We need a hub that joins a rear wheel of the tug to its drive shaft. Sizes in mm, measured outward from the face of the shaft bearing's inner ring.

The shaft is 30 in diameter up to 64, followed by an M20 × 1.5 thread. An 8 × 7 key lies in it from 20 to 52, 4 deep. The nut is 30 across flats and sits on a heavy washer, 21 × 44 × 8. The hub must be clamped against the bearing ring, staying under 46 in diameter there. From 6 to 18 it passes through a 54 hole in the frame.

The wheel's 5 mm steel disc has its inner face at 60. It has a 46 centre hole and four 13.5 holes on a 76 circle, for M12 × 20 bolts from outside. The rim leaves 114 in diameter around the hub.

Peak torque is 190 N m both ways, and the wheel carries 1,100 N. It gets wet. Make 120 a year.

The hub is a sleeve with a flange, turned from C45 bar and zinc-plated. At the bearing it is 45 mm in diameter, so it touches only the inner ring. Through the frame it is 50 mm, which leaves 2 mm all round.

The key sets the material. At 190 N m it pushes with 190 / 0.015 = 12.7 kN on about 3 × 24 mm of keyway, or 176 MPa. Mild steel would have little in reserve.

The flange is 100 mm across and 14 mm thick. The M12 bolts thread straight into it, with more than one diameter of engagement and no nuts behind. A 45.8 mm spigot centres the wheel, so the bolts only clamp.

The hub is 66 mm long and stands 2 mm past the end of the shaft's seat. The shaft nut, on a washer thick enough to bridge the bore, therefore presses on the hub and not on the shaft's shoulder.

The part in CadQuery (millimetres):

```python
"""Wheel hub. z runs outward along the axle; the face of the bearing's inner ring is at z = 156."""

import cadquery as cq

HUB_Z = 156
DISC_Z = 216
WHEEL_PCD = 76
HUB_PILOT = 46
HUB = (HUB_Z, [(45, 160), (50, 202), (100, DISC_Z), (HUB_PILOT - 0.2, 222)])
HUB_BORE = (HUB_Z, [(30, 222)])
HUB_KEY = (30, 8, 7, 32, 192, 4)


def stepped(start, steps, bore=False, edge=0.5):
    """(radius, z) along a turned surface, with a chamfer on each outer corner."""
    out = -1 if bore else 1
    radius = steps[0][0] / 2
    points = [(radius - out * edge, start), (radius, start + edge)]
    for (d, z), (next_d, _) in zip(steps, steps[1:]):
        radius, next_radius = d / 2, next_d / 2
        if abs(next_radius - radius) < 1.2 * edge:
            points += [(radius, z), (next_radius, z)]
        elif out * next_radius > out * radius:
            points += [(radius, z), (next_radius - out * edge, z), (next_radius, z + edge)]
        else:
            points += [(radius, z - edge), (radius - out * edge, z), (next_radius, z)]
    d, z = steps[-1]
    return points + [(d / 2, z - edge), (d / 2 - out * edge, z)]


def half_section(outside, bore):
    inside = stepped(*bore, bore=True)
    return cq.Workplane("XZ").polyline(stepped(*outside) + inside[::-1]).close()


def keyway_reach(key):
    return key[0] / 2 - key[5] + key[2] + 0.3


def keyway(key, low, high):
    return cq.Workplane("XY", origin=(0, 0, low)).box(
        keyway_reach(key), key[1], high - low, centered=(False, True, False)
    )


bolt_holes = (
    cq.Workplane("XY", origin=(0, 0, HUB_Z))
    .polarArray(WHEEL_PCD / 2, 45, 360, 4)
    .circle(6)
    .extrude(HUB[1][-1][1] - HUB_Z)
)

hub = (
    half_section(HUB, HUB_BORE)
    .revolve(360, (0, 0, 0), (0, 1, 0))
    .cut(keyway(HUB_KEY, HUB_Z, HUB_BORE[1][0][1]))
    .cut(bolt_holes)
)

result = hub
```
